Operators push this lever to work a spring-return panel switch. Datum: its pivot, z up; mm.

- Pivot: a 2.0 steel pin along y.
- It sits in a bushing with a 6.7 bore round the pivot. Above, the bore is 7.7 at z 4.4 and flares to 9.0 at the mouth, z 6.8. The lever should meet this flare at 14.5° each way in x. It is inserted from above.
- Its end stands 15 to 20 above the mouth and takes 100 N along or across the swing.
- Below, it guides a moulded cup. The cup's bore is 3.7 at its mouth, z −4.7, and narrows by 0.6° a side to its floor at z −15.2. The cup slides up by 2.2.
- A spring, 2.3 outside and 13.4 long as fitted, stands on the cup's floor and pushes against the lever.
- Touched by bare hands; 200,000 a year.

At the 5.0 mm neck, 22.3 mm below the end, 100 N across the swing gives 100 x 22.3 / 12.3 mm³ = 180 MPa, too much for plastic. The lever is turned from C360 brass, which machines fast, then drilled, polished and nickel plated.

A 6.5 mm ball fills the bushing's bore round the pin. Above it the shank grows from 5.0 to 6.0 mm and meets the flare near its mouth at 14.5°. The rounded end stands 17.6 mm above the mouth.

The stem below starts at 3.5 mm and tapers with the cup's bore, so the clearance stays even. It ends at z −12.7. With the cup raised 2.2 mm, its floor is at −13.0 mm, still just clear.

The spring goes into a 2.45 mm bore, 10.9 mm deep. That leaves a wall of 0.4 mm at the stem's end and 0.75 mm of metal below the 2.1 mm pin hole. The bore must end flat, as drawn, so a flat-bottomed drill finishes it: an ordinary 118° point would run 0.74 mm deeper, right up to the pin hole.

CAD program (OpenSCAD, mm):

```openscad
// Lever.

$fn = 96;

DRAFT = 0.6;
PIVOT_DEPTH = 6.8;  // below the mouth
BAT_D = 6.0;
NECK_D = 5.0;
BAT_H = 17.6;
BAT_R = 2.6;
BALL_D = 6.5;
BALL_UNDER = 2.0;
// the cup slides on this stem, which tapers with the draft of the cup's bore
STEM_D = 3.5;
STEM_L = 12.7;
STEM_CHAMFER = 0.15;
// for the spring
BORE_D = 2.45;
BORE_DEPTH = 10.9;
PIVOT_HOLE = 2.1;
LEVER_H = PIVOT_DEPTH + BAT_H;
STEM_END_D = STEM_D - 2 * (STEM_L - BALL_UNDER) * tan(DRAFT);
eps = 0.01;

function arc(center, r, from, to, steps = 32) = [
    for (i = [0:steps])
        let (a = from + (to - from) * i / steps)
            center + r * [cos(a), sin(a)]
];

module lever() {
    rotate_extrude()
        polygon([
            [0, LEVER_H],
            [0, -STEM_L],
            [STEM_END_D / 2 - STEM_CHAMFER, -STEM_L],
            [STEM_END_D / 2 + STEM_CHAMFER * sin(DRAFT), -STEM_L + STEM_CHAMFER * cos(DRAFT)],
            [STEM_D / 2, -BALL_UNDER],
            each arc([0, 0], BALL_D / 2, -asin(2 * BALL_UNDER / BALL_D), acos(NECK_D / BALL_D)),
            each arc([BAT_D / 2 - BAT_R, LEVER_H - BAT_R], BAT_R, 0, 90)
        ]);
}

module bore() {
    translate([0, 0, -STEM_L - eps])
        cylinder(d = BORE_D, h = BORE_DEPTH + eps);
}

module pivot() {
    rotate([90, 0, 0])
        cylinder(d = PIVOT_HOLE, h = 2 * BALL_D, center = true);
}

difference() {
    lever();
    bore();
    pivot();
}
```
